- Joins a gantry's four guide blocks to the housing of its vertical axis and to its horizontal drive. Datum: plate middle, x along the travel, y to the rear.
- Below: blocks at x ±101, y ±56, each with M5 threads on 36 x 32, 6 deep.
- Below, at each end: a stop bar centred on x ±147, M6 at y -34, 0 and 34. Its outer face, at x ±153, meets the bumpers.
- Above: housing base, covering x -153 to 13, with M6 screws at x -135, -70, -5 and y -75, 0, 75; 6 mm pins at x -114 and -26, y 0.
- Above: drive plate, 90 wide, centred at x 71. It slides along y to set the gear mesh and has M6 screws at ±34, ±61 from its middle. Its 54 mm nose passes down through the carriage.
- Above: adjuster bar at y -86.5, M4 at x 35.5 and 106.5.
- Front edge: M4 places for switch flags.
- Load: 1.43 kN up or down at x -70, y 187.
- 300 a year, indoors.

Housing and drive stand side by side, so the plate is 306 long and 185 wide. It is milled from 6061-T6, since both faces carry seats that must be parallel.

It is 16 mm thick. The block screws' heads go 9 mm down, below everything that is mounted over them, and 7 mm of plate stays under each head. An M5 x 12 then enters the block by 5 of its 6 mm.

A recess 2 mm deep and 90.4 wide runs right across and guides the drive plate square to the travel with 0.4 mm of play. The 68 mm hole gives the nose 7 mm all round, enough to slide the drive into mesh.

One housing pin has a round hole and the other a short slot, so their pitch needn't match exactly. The stop bars' threads are blind from below, and four M4 threads in the front edge take the flags.

CAD program (CadQuery, mm):

```python
"""Carriage plate."""

import cadquery as cq


def grid(xs, ys):
    return [(x, y) for y in ys for x in xs]


def both(value, about=0):
    return (about - value, about + value)


def row(count, pitch, about=0):
    return [about + pitch * (k - (count - 1) / 2) for k in range(count)]


class Thread:
    def __init__(self, d, pitch, core, clear, seat):
        self.d = d
        self.pitch = pitch
        self.core = core
        self.clear = clear
        self.seat = seat


M4 = Thread(4, 0.7, 3.3, 4.5, 8)
M5 = Thread(5, 0.8, 4.2, 5.5, 9.5)
M6 = Thread(6, 1, 5, 6.6, 11)
RUN_OUT = 2.5  # pitches of core hole under a blind thread
DOWEL_SLIP = 6.03
PIN_SLOT, PIN_SLOT_DEEP = 8, 13  # the second pin of a pair stands in a short slot, so that their pitch is free
EDGE = 0.5  # chamfer round the outlines of the milled plates
CORNER = 3  # chamfer on the plates' corners
X_GUIDE_ALONG, X_GUIDE_ACROSS = 36, 32
RAIL_Y = 56
CARRIAGE_L, CARRIAGE_W, CARRIAGE_T = 306, 185, 16
X_BLOCKS = grid(both(101), both(RAIL_Y))  # their grease nipples end just inside the plate
X_BLOCK_SCREWS = [p for x, y in X_BLOCKS for p in grid(both(X_GUIDE_ALONG / 2, x), both(X_GUIDE_ACROSS / 2, y))]
X_BLOCK_SINK = 9
FLAG_HOLES, FLAG_THREAD = [-88, -73, -53, -38], 8
STRIKER_BAR = 12
STRIKER_SCREWS = row(3, 34)
STRIKER_THREAD = 9.5
STRIKER_X = (CARRIAGE_L - STRIKER_BAR) / 2
X_DRIVE_X, X_PINION_HOLE = 71, 68
RECESS, RECESS_PLAY = 2, 0.4  # guide recesses of the gearbox plates
X_PLATE = (90, 144, 12)
X_PLATE_SCREWS = grid(both(34), both(61))
BAR_W = 12
BAR_SCREWS = both(35.5)
X_BAR_Y = (BAR_W - CARRIAGE_W) / 2
X_BAR_THREAD = 10
HOUSING_W = 166
HOUSING_X = (HOUSING_W - CARRIAGE_L) / 2  # on the carriage plate
BASE_SCREWS = grid(both(65), row(3, 75))
MIDDLE_SCREWS = grid([0], row(3, 75))
BASE_DOWELS = grid(both(44), [0])


def tapped(body, face, points, thread, depth=None):
    """Tapped holes from a workplane: through, or blind with their core holes below."""
    body = body.copyWorkplane(face).pushPoints(points).hole(thread.d, depth)
    if depth:
        body = body.pushPoints(points).hole(thread.core, depth + RUN_OUT * thread.pitch)
    return body


CARRIAGE_BASE_SCREWS = [(HOUSING_X + x, y) for x, y in BASE_SCREWS + MIDDLE_SCREWS]
CARRIAGE_DOWELS = [(HOUSING_X + x, y) for x, y in BASE_DOWELS]
CARRIAGE_PLATE_SCREWS = [(X_DRIVE_X + x, y) for x, y in X_PLATE_SCREWS]
CARRIAGE_BAR_SCREWS = [(X_DRIVE_X + x, X_BAR_Y) for x in BAR_SCREWS]
CARRIAGE_STRIKER_SCREWS = grid(both(STRIKER_X), STRIKER_SCREWS)
CARRIAGE_FLAGS = [(x, CARRIAGE_T / 2) for x in FLAG_HOLES]

top = cq.Workplane("XY", origin=(0, 0, CARRIAGE_T))
recess_floor = cq.Workplane("XY", origin=(0, 0, CARRIAGE_T - RECESS))
underside = cq.Workplane(cq.Plane(origin=(0, 0, 0), xDir=(1, 0, 0), normal=(0, 0, -1)))
front = cq.Workplane("XZ", origin=(0, -CARRIAGE_W / 2, 0))

carriage = (
    cq.Workplane("XY")
    .box(CARRIAGE_L, CARRIAGE_W, CARRIAGE_T, centered=(True, True, False))
    .edges("|Z")
    .chamfer(CORNER)
    .faces("|Z")
    .edges()
    .chamfer(EDGE)
    .cut(top.center(X_DRIVE_X, 0).box(X_PLATE[0] + RECESS_PLAY, CARRIAGE_W, 2 * RECESS))
)
carriage = (
    carriage.copyWorkplane(top)
    .pushPoints([(X_DRIVE_X, 0)])
    .hole(X_PINION_HOLE)
    .pushPoints(X_BLOCK_SCREWS)
    .cboreHole(M5.clear, M5.seat, X_BLOCK_SINK)
)
carriage = tapped(carriage, top, CARRIAGE_BASE_SCREWS + CARRIAGE_PLATE_SCREWS, M6)
carriage = (
    carriage.copyWorkplane(top)
    .pushPoints(CARRIAGE_DOWELS[1:])
    .hole(DOWEL_SLIP)
    .pushPoints(CARRIAGE_DOWELS[:1])
    .slot2D(PIN_SLOT, DOWEL_SLIP)
    .cutBlind(-PIN_SLOT_DEEP)
)
carriage = tapped(carriage, underside, CARRIAGE_STRIKER_SCREWS, M6, STRIKER_THREAD)
carriage = tapped(carriage, recess_floor, CARRIAGE_BAR_SCREWS, M4, X_BAR_THREAD)
carriage = tapped(carriage, front, CARRIAGE_FLAGS, M4, FLAG_THREAD)  # for the buyer's switch flags

result = carriage
```
